Please design the piece that closes the stop chamber at the lower end of a pipette's handle. It holds up a blow-out spring, so that nothing falls out when the lower half is taken off for cleaning. It also centres the neck tube of that half.

Take the frame's lower end face as zero and measure upward.

- The chamber is 13.3 mm across at the face and 13.24 mm at 2.5 mm. Its other end narrows to 10.8 mm, so parts go in from the face.
- Two opposite windows, 3.0 mm wide, go through its wall from 1.4 to 2.8 mm.
- The spring, 12.2 mm outside and 10.4 inside, must end at 2.5 mm. It pushes down with 12 N, and 16 N at full travel.
- The tube's spigot, 9.6 mm across, enters 3 mm from below. Its flange clamps on the end face, so nothing may stand proud.

It goes through the autoclave at 121 °C. Yearly need: 10,000.

The chamber narrows at its upper end, so the seat has to go in from below and then resist a spring that pushes it back out. An open ring with two barbs does this without a screw. It is moulded in PEI, which keeps its spring and strength at 121 °C.

The barbs span 14.25 mm and must pass a 13.3 mm mouth. Their faces are flat and 2.6 mm wide, so their corners lie on √(14.25² + 2.6²) = 14.49 mm. Only the barbs touch the mouth, a quarter turn from the gap, so the ring is pinched there by 1.19 mm and bends round its back. The ends at the gap then close by 1 + 4/π = 2.27 times as much, about 2.7 mm, so the gap is 3.2 mm. The barbs slope on the side that enters first and are flat on the other.

Each barb is 2.6 mm wide and catches its window's edge by 0.49 mm. At full travel that gives 16 N / (2 × 2.6 × 0.49 mm²) = 6.3 MPa.

The ring is 2.4 mm high and ends 0.1 mm inside the frame, clear of the clamped flange. Its 9.7 mm bore centres the spigot with 0.05 mm a side, and widens to 10.3 mm at the bottom to lead it in.

CAD program (CadQuery, mm):

```python
"""Spring seat. An open ring that snaps into the frame: it keeps the lower stop and its spring in the handle, and centres the neck tube.

z = 0 is the seat's upper face, 2.5 mm above the frame's end face, and z runs down toward that face.
"""

import cadquery as cq

GUIDE_D = 9.6
SEAT_L = 2.4
SEAT_D = 13.15
SEAT_GAP = 3.2
SEAT_BARB = (0.55, 2.6)
SEAT_CATCH = 1.1


def spin(outline):
    """Revolves a closed outline of (station, diameter) corners about z."""
    return (
        cq.Workplane("XZ")
        .polyline([(d / 2, s) for s, d in outline])
        .close()
        .revolve(360, (0, 0, 0), (0, 1, 0))
    )


r, (reach, width), bore = SEAT_D / 2, SEAT_BARB, GUIDE_D + 0.1

seat = spin([(0, bore), (0, SEAT_D), (SEAT_L, SEAT_D), (SEAT_L, bore + 0.6), (SEAT_L - 0.5, bore)])

barb = (
    cq.Workplane("XZ")
    .polyline([(r - 0.5, 0), (r - 0.1, 0), (r + reach, SEAT_CATCH - 0.2), (r + reach, SEAT_CATCH), (r - 0.5, SEAT_CATCH)])
    .close()
    .extrude(width / 2, both=True)
)
seat = seat.union(barb).union(barb.mirror("YZ"))

gap = cq.Workplane("XY").box(SEAT_GAP, SEAT_D, SEAT_L, centered=(True, False, False))
result = seat.cut(gap)
```
